- Side piece of an aircraft's folding-leg unit. It carries the leg's pivot and one end of the crank that moves the leg.
- Datum: the leg's pivot; x outward, y up, in mm.
- M5 pivot screw at (0, 0).
- Crank's 6 mm stub, turning in this piece, at (47, 31).
- Crank's stop, an M4 screw, at (27.5, 12.2).
- Ball plunger, 5 mm body, bonded in at (37.3, 13.5).
- Mounting block: M3 screws at (1, 31) and (19, 50).
- A 12 mm rail passes through at (2.5, 43.9).
- The aircraft's floor plate lies above, at y = 55.9.
- Hard landing: 240 N at the pivot, 300 N at the stub, 70 N at the stop.
- 3,000 a year.

Every interface is a hole square to one face, and the loads act in that plane. That calls for a flat plate, routed from 3 mm carbon fibre.

Thickness follows from bearing pressure. The stub presses with 300 / (6 × 3) = 17 MPa and the pivot with 240 / (5.1 × 3) = 16 MPa, both modest for the laminate.

The outline wraps the holes. A straight lower edge runs from the pivot out to the crank, and leaves about 3 mm of material beside the plunger's hole. The top edge stops 0.5 mm below the floor plate, so the mounting block and not this plate sets the height. A triangular window takes out material above the pivot.

Hole sizes follow their jobs: 6.1 mm for the turning stub, 5.1 mm for the pivot and the bonded plunger, a close 4.05 mm for the stop so that it can't shift, and 12.3 mm to let the rail slide through.

The part in FreeCAD (millimetres):

```python
"""Retract plate."""

import math
import FreeCAD as App
import Part
from FreeCAD import Vector

CLEAR = {2: 2.4, 2.5: 2.9, 3: 3.4, 4: 4.05, 5: 5.1}  # hole for each screw
plunger_d = 5
plate_t = 2
deck = 377
leg_x = 75
leg_len = 334
leg_splay = 24
buffer_r = 14
leg_z = buffer_r + leg_len * math.cos(math.radians(leg_splay))
rail_d = 12
rail_x = 77.5
rail_z = 363
rail_at, block_top = (rail_x - leg_x, rail_z - leg_z), deck - plate_t - leg_z
servo_at = (47, 31)
crank_len = 29
link_len = 49
link_pin = 45
stud_d = 7
stud_reach = 25
crank_detent = 20
stub_d = 6
block_holes = [(1, 31), (19, 50)]
gear_plate_t = 3


def polar(r, angle):
    return r * math.cos(math.radians(angle)), r * math.sin(math.radians(angle))


def turned(v, angle):
    """The vector v, turned about Z by an angle in degrees."""
    return App.Rotation(Vector(0, 0, 1), angle).multVec(v)


def outline(points):
    """A face through corners (x, y, radius)."""
    corners, ends = [Vector(x, y, 0) for x, y, r in points], []
    for k, at in enumerate(corners):
        r = points[k][2]
        back = (corners[k - 1] - at).normalize()
        on = (corners[(k + 1) % len(corners)] - at).normalize()
        half = back.getAngle(on) / 2
        middle = (back + on).normalize()
        ends.append((at + back * (r / math.tan(half)), at + middle * (r / math.sin(half) - r), at + on * (r / math.tan(half))))
    edges = []
    for this, following in zip(ends, ends[1:] + ends[:1]):
        edges.append(Part.Arc(*this).toShape())
        edges.append(Part.LineSegment(this[-1], following[0]).toShape())
    return Part.Face(Part.Wire(edges))


def through(points, d, top):
    """Upright holes, down from the height top."""
    return [Part.makeCylinder(d / 2, top, Vector(x, y, 0)) for x, y in points]


leg_way = Vector(*polar(1, leg_splay - 90), 0)
link_foot, servo_point = leg_way * link_pin, Vector(*servo_at, 0)
span = servo_point - link_foot
link_angle = math.degrees(math.acos((link_len**2 + span.Length**2 - crank_len**2) / (2 * link_len * span.Length)))
knee = link_foot + turned(span, link_angle) * (link_len / span.Length)
crank_way = (knee - servo_point).normalize()
crank_hub, crank_eye = 7, 4
crank_flank = turned(crank_way, -math.degrees(math.acos((crank_hub - crank_eye) / crank_len)))
stud_point = servo_point + crank_flank * (crank_hub + stud_d / 2) + turned(crank_flank, 90) * stud_reach
stud_at = (stud_point.x, stud_point.y)
plunger_point = servo_point + crank_way * crank_detent
plunger_at = (plunger_point.x, plunger_point.y)
journal = stub_d + 0.1

up = Vector(0, 0, gear_plate_t)
plate = outline([(-10, block_top - 0.5, 3), (-10, -9, 8), (8, -9, 8), (62, 21, 10), (62, 42, 10), (44, block_top - 0.5, 6)]).extrude(up)
plate = plate.cut(outline([(2, 9, 3), (31, 22, 3), (2, 22, 3)]).extrude(up))

holes = through([(0, 0)], CLEAR[5], gear_plate_t)
holes += through([servo_at], journal, gear_plate_t)
holes += through([plunger_at], plunger_d + 0.1, gear_plate_t)
holes += through([stud_at], CLEAR[4], gear_plate_t)
holes += through([rail_at], rail_d + 0.3, gear_plate_t)
holes += through(block_holes, CLEAR[3], gear_plate_t)
for hole in holes:
    plate = plate.cut(hole)

result = plate
Part.show(result)
```
